This fixed axle carries the rear idler wheel of a rubber track, cantilevered from a sliding carrier. Measure from the carrier's outer face. The carrier is 40 mm thick, with a 35 mm bore whose edges are chamfered 1.5 mm. The wheel turns on two 6205 bearings (25 × 52 × 15 mm), whose outermost faces lie at 74 and 160 mm. The track's load acts midway, at 117 mm: 3,530 N at full pull and 4,860 N when a stone is caught. Inboard, a cap with a 1.5 mm nose in the bore draws the axle tight by a central M12 screw. Outboard, a cap clamps the bearings' inner rings, and the spacer tube between them (26 mm bore, 56 mm long), by a central M10 screw. Mud and water reach it; 120 are needed a year.

Bending decides this axle. At the carrier's face 4,860 N × 117 mm gives 135 MPa in a 35 mm shank. At the inner bearing's shoulder 4,860 × 43 gives 136 MPa in the 25 mm journal. The two are evenly loaded, and 42CrMo4 leaves a good margin for shocks and for the steps' notch effect.

It is turned from 50 mm bar. A 48 mm collar seats on the carrier, so the M12 screw clamps the joint and the shank can't rock. The root behind the collar has a 1.5 mm fillet, which the bore's chamfer clears. From the collar the axle tapers to a 36 mm neck, then to a 30 mm shoulder that touches only the bearing's inner ring.

Both ends stop 0.5 mm short of their caps, so the caps clamp the carrier and the rings rather than the axle's end. The threads are 24 mm deep. The M12 hole ends before the collar's face, where the bending is highest. Zinc plating protects the steel.

CAD program (CadQuery, mm):

```python
"""Idler axle."""

import math
import cadquery as cq

TRACK_Y = 309
IDLER_HUB = (65, 86)
BIG_BEARING = (25, 52, 15)
IDLER_SHANK, IDLER_COLLAR, IDLER_NECK, IDLER_LEAD_IN = 35, 48, 36, 1.5  # 100 MPa in the shank at full pull
END_PLAY = 0.5
SPRING_Y = 172
CARRIER_T = 40
TAP_DRILL = {3: 2.5, 4: 3.3, 5: 4.2, 6: 5, 8: 6.8, 10: 8.5, 12: 10.2, 16: 14}
AXLE_THREAD = (24, 30)  # tapped and drilled depth


def tan(a):
    return math.tan(math.radians(a))


def tapped_end(d, z, way, depths=AXLE_THREAD, point=70):
    """A blind tapped hole on the axis that starts at z, from its mouth to the drill's point."""
    core = TAP_DRILL[d] / 2
    return (
        cq.Workplane("XZ")
        .polyline([
            (0, z),
            (d / 2, z),
            (d / 2, z + way * depths[0]),
            (core, z + way * depths[0]),
            (core, z + way * depths[1]),
            (0, z + way * (depths[1] + core / tan(point))),
        ])
        .close()
        .revolve(360, (0, 0, 0), (0, 1, 0))
    )


IDLER_SPAN = (TRACK_Y - IDLER_HUB[1] / 2, TRACK_Y + IDLER_HUB[1] / 2)
CARRIER_FACE = SPRING_Y + CARRIER_T / 2
CAP_NOSE = 1.5
held = CARRIER_T - CAP_NOSE
face = CARRIER_FACE
span = IDLER_SPAN
bearing = BIG_BEARING
thread = 10
d = IDLER_SHANK
collar = IDLER_COLLAR
neck = IDLER_NECK
root = IDLER_LEAD_IN

shank, r, waist, journal = d / 2 - 0.01, collar / 2, neck / 2, bearing[0] / 2 - 0.01
z0, z1, z2 = END_PLAY - held, span[0] - face, span[1] - END_PLAY - face
shoulder = min(waist - 0.5, journal + 2.5)

axle = (
    cq.Workplane("XZ")
    .polyline([
        (0, z0),
        (shank - 1, z0),
        (shank, z0 + 1),
        (shank, 0),
        (r - 0.5, 0),
        (r, 0.5),
        (r, 10),
        (waist, 22),
        (waist, z1 - waist + shoulder),
        (shoulder, z1),
        (journal, z1),
        (journal, z2 - 1),
        (journal - 1, z2),
        (0, z2),
    ])
    .close()
    .revolve(360, (0, 0, 0), (0, 1, 0))
)

# the root of the shank, under the collar
axle = axle.edges(
    cq.selectors.BoxSelector((-shank - 0.5, -shank - 0.5, -0.1), (shank + 0.5, shank + 0.5, 0.1), boundingbox=True)
).fillet(root)

axle = axle.cut(tapped_end(12, z0, 1)).cut(tapped_end(thread, z2, -1))

result = axle
```
